This is the left wall of a tracked robot's hull. It carries the running gear. Datum: front axis, x rearward, z up, mm.

- Roof and floor meet it at z ±67, the rear gate at x 730. The floor may be slotted. Nothing below z −85.
- Round nose cover, radius 67: M5 at 110, 155, 205, 250° from +x.
- Axle housing: 100 spigot, six M8 on 117 from 0°. One shaft runs through this bore and the far wall's.
- Idler carriage: four M8, 62 from (656, −11.9), at 30, 150, 210, 330°. Adjuster: M8 at (534, 10).
- Motor bracket: M8 screws pass at (160, 50.5), (216, ±50.5).
- Roller axles: M12 at z −59.7, x 160, 272, 384, 496; each may carry 800 N. Posts: M12 at (128, 42), (508, 46).
- Track guides: M6 at z 32, x 200, 355, 460.
- Roof: M6 from above at x 10, 54, 80, 177, 262, 383, 468, 585, 705. Gate: M6 at z ±30.
- 40 a year.

This is a flat plate with 24 holes through its face and 15 in its edges, so I laser-cut its outline from 6061 plate and weld it into the hull. The threads are drilled and tapped after welding. The axle bore is finished then too, in line with the far wall's, because one shaft runs through both.

The plate is 15 mm thick. That gives the M12 axles 12 mm of thread beyond their undercut, and leaves 4.5 mm each side of the M6 screws in its edges.

The roller axles lie low. With the lower edge at −67 only 1.3 mm would remain under their holes. So from x 138 to 518 the plate reaches through the floor as a keel, down to −80, with 8 mm chamfers at its ends. That leaves 14 mm under the holes.

The first roof screw stands over the axle bore. Its thread is 11 mm deep where the others have 13, so that 3.5 mm of metal remains under the drill.

The part in build123d (millimetres):

```python
"""Left side plate.

Origin on the front axis, at the plate's inner face: x to the rear, y up (the brief's z), z outward.
"""

import math
from collections import namedtuple
from build123d import *

Gear = namedtuple("Gear", "module teeth width")
Loop = namedtuple("Loop", "pitch count big_teeth small_teeth big_r small_r")
EDGE = 0.5  # lead-in on every bore, spigot and shaft end
PITCH = {3: 0.5, 4: 0.7, 5: 0.8, 6: 1, 8: 1.25, 10: 1.5, 12: 1.75}
TAP_DRILL = {3: 2.5, 4: 3.3, 5: 4.2, 6: 5, 8: 6.8, 10: 8.5, 12: 10.2}
CLEAR = {3: 3.4, 4: 4.5, 5: 5.5, 6: 6.6, 8: 9, 10: 11}
LEFT, RIGHT = 1, -1
SIDE_T = 15
SKIN = 5
HULL_R = 67
TAIL_Y = 730
NOSE_SCREW_ANGLES = (110, 155, 205, 250)
FRONT_SCREWS_Y, SHELL_SCREWS_Y, REAR_SCREWS_Y = (10, 54), (80, 177, 262, 383, 468), (585, 705)
RIM_THREAD_L, FIRST_THREAD_L = 13, 11  # the first screw stands over the axle's bore, and is shorter
GATE_SCREW_Z = 30
SILL_SIZE = (34, 8)
LUG_PITCH = 25
CARCASS_IN = 2
WHEEL_TEETH, IDLER_TEETH, TIP_TEETH = 28, 25, 9
WHEEL_PITCH_R, IDLER_PITCH_R, TIP_PITCH_R = (n * LUG_PITCH / math.tau for n in (WHEEL_TEETH, IDLER_TEETH, TIP_TEETH))
WHEEL_D, IDLER_D, TIP_D = (round(2 * (r - CARCASS_IN), 1) for r in (WHEEL_PITCH_R, IDLER_PITCH_R, TIP_PITCH_R))
MAIN_LOOP = Loop(LUG_PITCH, 79, WHEEL_TEETH, IDLER_TEETH, WHEEL_PITCH_R, IDLER_PITCH_R)
CHAIN_PITCH = 12.7
BIG_SPROCKET = 27
SMALL_SPROCKET = 13
CHAINS = {s: Loop(CHAIN_PITCH, links, BIG_SPROCKET, SMALL_SPROCKET, *(CHAIN_PITCH / 2 / math.sin(math.pi / n) for n in (BIG_SPROCKET, SMALL_SPROCKET)))
          for s, links in ((LEFT, 50), (RIGHT, 66))}
AXLE_BORE = 100
HOUSING_PCD = 117
BRACKET_SCREW = (28, 50.5)
FLIPPER_GEAR, FLIPPER_PINION = Gear(2.5, 48, 25), Gear(2.5, 20, 28)
FLIPPER_MOTOR_Y = FLIPPER_GEAR.module * (FLIPPER_GEAR.teeth + FLIPPER_PINION.teeth) / 2
SUPPORT_SCREWS = [(-5, -14), (-5, 14)]
IDLER_WINDOW = (62, 28)
SLIDE_Y = (-100, 72)
SLIDE_SCREW_ANGLES = (30, 150, 210, 330)  # the key reaches all four through the idler's windows
CAM_R = 22
CAM_RISE = 22
BOGIE_D, BOGIE_GAP, BOGIE_COUNT, BOGIE_FRONT_Y = 100, 12, 4, 160  # grit and ice fall through the gaps
BOGIES_Y = [BOGIE_FRONT_Y + k * (BOGIE_D + BOGIE_GAP) for k in range(BOGIE_COUNT)]
BOGIE_GAPS_Y = [y + (BOGIE_D + BOGIE_GAP) / 2 for y in BOGIES_Y[:-1]]
BOGIE_Z = (BOGIE_D - WHEEL_D) / 2 - 0.3  # they press into the rubber
KEEL_END = 22
KEEL_H = SKIN + SILL_SIZE[1]
KEEL_Y = (BOGIES_Y[0] - KEEL_END, BOGIES_Y[-1] + KEEL_END)
POSTS = [(128, 42), (508, 46)]
GUIDE_SCREWS = [(200, 32), (355, 32), (460, 32)]
BACK = (0, 1, 0)
LEFTWARD = (1, 0, 0)
HANGING = (Align.CENTER, Align.CENTER, Align.MAX)
FLIP = Rot(180, 0, 0)


def polar(r, degrees):
    return r * math.cos(math.radians(degrees)), r * math.sin(math.radians(degrees))


def circle_of(diameter, count, start=0):
    return [polar(diameter / 2, start + 360 * k / count) for k in range(count)]


def level(points, z):
    return [Pos(x, y, z) for x, y in points]


def facing(way, points):
    return [Plane(point, z_dir=way).location for point in points]


def middle(pair):
    return (pair[0] + pair[1]) / 2


def span(pair):
    return pair[1] - pair[0]


def holes(places, d, depth):
    with Locations(*places):
        Cylinder(d / 2, depth, align=HANGING, mode=Mode.SUBTRACT)


def tapped(places, m, depth):
    """Blind: the drill goes three pitches past the thread."""
    holes(places, m, depth)
    holes(places, TAP_DRILL[m], depth + 3 * PITCH[m])


def seat(places, d, depth):
    """A bore with its lead-in."""
    holes(places, d, depth)
    with Locations(*places):
        Cone(d / 2, d / 2 + EDGE, EDGE, align=HANGING, mode=Mode.SUBTRACT)


def runs(loop, centres):
    """Half of a track or chain in pitches (on the big wheel, straight, on the small wheel), and the straight's lean."""
    lean = math.degrees(math.asin((loop.big_r - loop.small_r) / centres))
    return (90 + lean) / 360 * loop.big_teeth, centres * math.cos(math.radians(lean)) / loop.pitch, (90 - lean) / 360 * loop.small_teeth, lean


def centres_of(loop):
    """The centre distance at which the loop is taut."""
    centres = loop.count * loop.pitch / 3
    for _ in range(20):
        centres += (loop.count / 2 - sum(runs(loop, centres)[:3])) * loop.pitch
    return round(centres, 2)


IDLER_SLOPE = -runs(MAIN_LOOP, centres_of(MAIN_LOOP))[3]  # the lower run lies along the hull
IDLER_Y, IDLER_Z = polar(centres_of(MAIN_LOOP), IDLER_SLOPE)
MOTOR_Y = {s: centres_of(chain) for s, chain in CHAINS.items()}
HOUSING_SCREWS = circle_of(HOUSING_PCD, 6)
SLIDE_SCREWS, CAM_AT = [polar(IDLER_WINDOW[0], a) for a in SLIDE_SCREW_ANGLES], (IDLER_Y + SLIDE_Y[0] - CAM_R, IDLER_Z + CAM_RISE)
MOTOR_SCREWS = {s: [(y - 2 * BRACKET_SCREW[0], BRACKET_SCREW[1]), (y, BRACKET_SCREW[1]), (y, -BRACKET_SCREW[1])] for s, y in zip(MOTOR_Y, BOGIE_GAPS_Y)}  # the lower one lies between two bogies
FRAME_AXLES = [(y, BOGIE_Z) for y in BOGIES_Y] + POSTS


def shifted(points, by):
    return [(x + by[0], y + by[1]) for x, y in points]


s = LEFT

with BuildPart() as plate:
    with BuildSketch() as outline:
        Circle(HULL_R)
        Rectangle(TAIL_Y, 2 * HULL_R, align=(Align.MIN, Align.CENTER))
        with Locations((middle(KEEL_Y), -HULL_R)):
            Rectangle(span(KEEL_Y), 2 * KEEL_H)
        chamfer(outline.vertices().group_by(Axis.Y)[0], KEEL_H - SKIN)
    extrude(amount=SIDE_T)
    seat([Pos(0, 0, SIDE_T) if s == LEFT else FLIP], AXLE_BORE, SIDE_T)
    holes(level(HOUSING_SCREWS + shifted(SLIDE_SCREWS, (IDLER_Y, IDLER_Z)) + [CAM_AT], SIDE_T), 8, SIDE_T)
    holes(level(MOTOR_SCREWS[s], SIDE_T), CLEAR[8], SIDE_T)
    holes(level(FRAME_AXLES, SIDE_T), 12, SIDE_T)
    holes(level(GUIDE_SCREWS, SIDE_T), 6, SIDE_T)
    first, *others = facing(BACK, [(y, HULL_R, SIDE_T / 2) for y in FRONT_SCREWS_Y + SHELL_SCREWS_Y + REAR_SCREWS_Y])
    tapped([first], 6, FIRST_THREAD_L)
    tapped(others, 6, RIM_THREAD_L)
    tapped(facing(LEFTWARD, [(TAIL_Y, z, SIDE_T / 2) for z in (-GATE_SCREW_Z, GATE_SCREW_Z)]), 6, 18)
    if s == RIGHT:
        holes(level(shifted(SUPPORT_SCREWS, (FLIPPER_MOTOR_Y, 0)), SIDE_T), CLEAR[10], SIDE_T)
    tapped([Rot(0, 0, a) * Pos(HULL_R, 0, SIDE_T / 2) * Rot(0, 90, 0) for a in NOSE_SCREW_ANGLES], 5, 9)

result = plate.part
```
